- Leads a 6.6 mm signal cable out of a plastic encoder cover, sealed to IP54, and keeps pull, push and twist off its thin cores.
- Datum: the cover's flat face, at the middle of a 9.6 x 5 mm window. The cover ends 9 mm from there toward the motor's rear.
- Screws: two 2.2 x 6.5 mm tapping screws, 10 mm either side across the shaft, 4.4 mm of each in the cover.
- On the cable: a crimp sleeve 7.6 mm across and 4 mm long. Its outer end has a flange 0.8 mm thick, 9.2 mm square with corners rounded to 10.6 mm.
- Beyond the sleeve: a rubber grommet, 8.6 mm across, with a rim 9.4 mm wide and 1.2 mm thick. It seals in an 8.2 mm hole.
- Face seal: O-ring 12.5 x 1.5.
- 30,000 a year.

Sleeve and grommet rim stack to 4 + 1.2 = 5.2 mm, and that sets the depth of the cup. When the screws are tightened, the sleeve is trapped between the cover and the rim, so it can move neither in nor out.

Twist is taken by shape: the pocket is square like the flange, with 0.2 mm of play at its floor and draft toward the mouth. The roof is 2 mm thick with an 8.2 mm hole for the grommet. Total height is 7.2 mm.

The O-ring lies in a groove round the pocket, 1.2 mm deep for 1.5 mm cord, a squeeze of a fifth. Both sealing faces are moulded, and the thick cord forgives their unevenness.

The foot is 17.8 mm across, so it stays just short of the cover's end. The screw ears point across the shaft, where there is room, and are 2.1 mm thick. PBT-GF30 keeps them stiff. Pocket, groove and holes all draw from the sole.

CAD program (build123d, mm):

```python
"""Encoder outlet. Cup with two ears on the cover's window. Its square pocket keys the lead's crimp sleeve, which it traps against the cover"""

from math import radians, tan
from build123d import *

M2_CLEAR = 2.4
GROMMET_RIM_T = 1.2
GROMMET_HOLE = 8.2
CRIMP_L = 4
CRIMP_FLANGE_D = 10.6
CRIMP_FLATS = 9.2
CRIMP_PLAY = 0.2
HOOD_D = 15
HOOD_ROOF = 2
HOOD_H = CRIMP_L + GROMMET_RIM_T + HOOD_ROOF
HOOD_RING_BORE, HOOD_FOOT_D, HOOD_FOOT_T, HOOD_SCREW_Y, HOOD_EAR_R = 12.5, 17.8, 2.1, 10, 2.2
HOOD_GROOVE_W = 1.8
HOOD_GROOVE_DEEP = 1.2
ABOVE = (Align.CENTER, Align.CENTER, Align.MIN)


def slope(angle):
    return tan(radians(angle))


def half_section(*points):
    """A closed outline of (radius, height) points, to be revolved about Z."""
    with BuildSketch(Plane.XZ) as section:
        with BuildLine():
            Polyline(*points, close=True)
        make_face()
    return section.sketch


def ring_section(bore, outside, height, edge=0):
    """The half section of a ring that stands on z = 0, its edges broken."""
    a, b = bore / 2, outside / 2
    if not edge:
        return half_section((a, 0), (b, 0), (b, height), (a, height))
    return half_section((a + edge, 0), (b - edge, 0), (b, edge), (b, height - edge), (b - edge, height), (a + edge, height), (a, height - edge), (a, edge))


def crimp_flange(play=0):
    """The outline of a crimp sleeve's flange: a square with round corners."""
    with BuildSketch() as flange:
        Circle((CRIMP_FLANGE_D + play) / 2)
        Rectangle(CRIMP_FLATS + play, CRIMP_FLATS + play, mode=Mode.INTERSECT)
    return flange.sketch


roof = HOOD_H - HOOD_ROOF
with BuildPart() as hood:
    with BuildSketch():
        Circle(HOOD_FOOT_D / 2)
        with GridLocations(0, 2 * HOOD_SCREW_Y, 1, 2):
            Circle(HOOD_EAR_R)
        Rectangle(2 * HOOD_EAR_R, 2 * HOOD_SCREW_Y)
    extrude(amount=HOOD_FOOT_T)
    revolve(half_section((0, 0), (HOOD_D / 2 + 0.15, 0), (HOOD_D / 2, HOOD_H - 0.8), (HOOD_D / 2 - 0.8, HOOD_H), (0, HOOD_H)), Axis.Z)
    revolve(ring_section(HOOD_RING_BORE, HOOD_RING_BORE + 2 * HOOD_GROOVE_W, HOOD_GROOVE_DEEP), Axis.Z, mode=Mode.SUBTRACT)
    extrude(crimp_flange(CRIMP_PLAY + 2 * roof * slope(0.6)), amount=roof, taper=0.6, mode=Mode.SUBTRACT)
    Cylinder(GROMMET_HOLE / 2, HOOD_H, align=ABOVE, mode=Mode.SUBTRACT)
    with GridLocations(0, 2 * HOOD_SCREW_Y, 1, 2):
        Cylinder(M2_CLEAR / 2, HOOD_FOOT_T, align=ABOVE, mode=Mode.SUBTRACT)

result = hood.part
```
